Rain must stay out of a cast camera pod where it meets its flat cover plate. The joint is opened for camera repairs.

- The pod's rim is 184 x 134 mm outside with 4 mm corner radii. Its walls are at least 4.5 mm thick.
- M4 screws pass through the joint at (±84, ±59) from the centre. Around each, the pod has a column of 10 mm radius that merges into the corner.
- A washer, 9 mm in diameter and 0.8 mm thick, sits on each screw between pod and plate and sets the gap.
- The screws come through the plate from outside, so water can creep along them.
- The rim is machined and the plate is flat laser-cut sheet.
- Temperature runs from -10 to 40 °C outside. 120 a year.

The washers fix the gap at 0.8 mm, so the thickness follows from the squeeze. Closed-cell foam of 1.2 mm is pressed by a third. That takes up small unevenness in the plate, and the screws cannot crush it further.

The frame follows the wall, about 4 mm wide, and stays 0.3 mm inside the rim's outer edge so that no foam shows.

The corners need more care. Each has a 9 mm hole for the washer, and water that creeps along a screw arrives in that hole. The gasket therefore widens there to the column's full 10 mm radius, which leaves 5.5 mm of foam between hole and pod interior. Screw leaks stay outside the seal.

It is cut in one piece from sheet, so there are no joints to leak at the corners. A liquid sealant would also keep the rain out, but would have to be scraped off at every repair.

The part in build123d (millimetres):

```python
"""Pod gasket."""

from collections import namedtuple
from build123d import *

DOWN = (Align.CENTER, Align.CENTER, Align.MAX)
PITCH = {2.5: 0.45, 3: 0.5, 4: 0.7, 5: 0.8, 6: 1, 8: 1.25, 12: 1.5, 35: 1.5}
Holes = namedtuple("Holes", "face spots d depth kind", defaults=["plain"])
RIVET_HOLE = 7  # M5 rivet nut


def level(z):
    return Plane.XY.offset(z)


def corners(x, y, at=(0, 0)):
    return [(at[0] + i * x, at[1] + j * y) for i, j in ((-1, -1), (1, -1), (1, 1), (-1, 1))]


def sink_d(d):
    return d + 1 if d == RIVET_HOLE else 2.24 * int(d) + 0.04


def drill(*patterns):
    """Cuts patterns of holes in the piece that is being built."""
    for face, spots, d, depth, kind in patterns:
        with Locations(*[face.location * Pos(*spot) for spot in spots]):
            Cylinder(d / 2, depth, align=DOWN, mode=Mode.SUBTRACT)
            if kind == "blind":
                Cylinder((d - PITCH[d]) / 2, depth + 2 * PITCH[d], align=DOWN, mode=Mode.SUBTRACT)
            if kind == "sunk":
                Cone(d / 2, sink_d(d) / 2, (sink_d(d) - d) / 2, align=DOWN, mode=Mode.SUBTRACT)


GASKET_T = 1.2
GASKET_HOLE = 9
POD = (184, 134)
POD_EDGE_R = 4
POD_WALL = 4.5
POD_SCREWS, POD_COLUMN_R = corners(84, 59), 10
size = POD
radius = POD_EDGE_R
width = POD_WALL
screws = POD_SCREWS
pad = POD_COLUMN_R

with BuildPart() as gasket:
    with BuildSketch():
        Rectangle(*size)
        Rectangle(size[0] - 2 * width, size[1] - 2 * width, mode=Mode.SUBTRACT)
        with Locations(*corners(screws[2][0] + pad, screws[2][1] + pad)):
            RectangleRounded(4 * pad, 4 * pad, pad)
        RectangleRounded(size[0] - 0.6, size[1] - 0.6, radius, mode=Mode.INTERSECT)
    extrude(amount=GASKET_T)
    drill(Holes(level(GASKET_T), screws, GASKET_HOLE, GASKET_T))

result = gasket.part
```
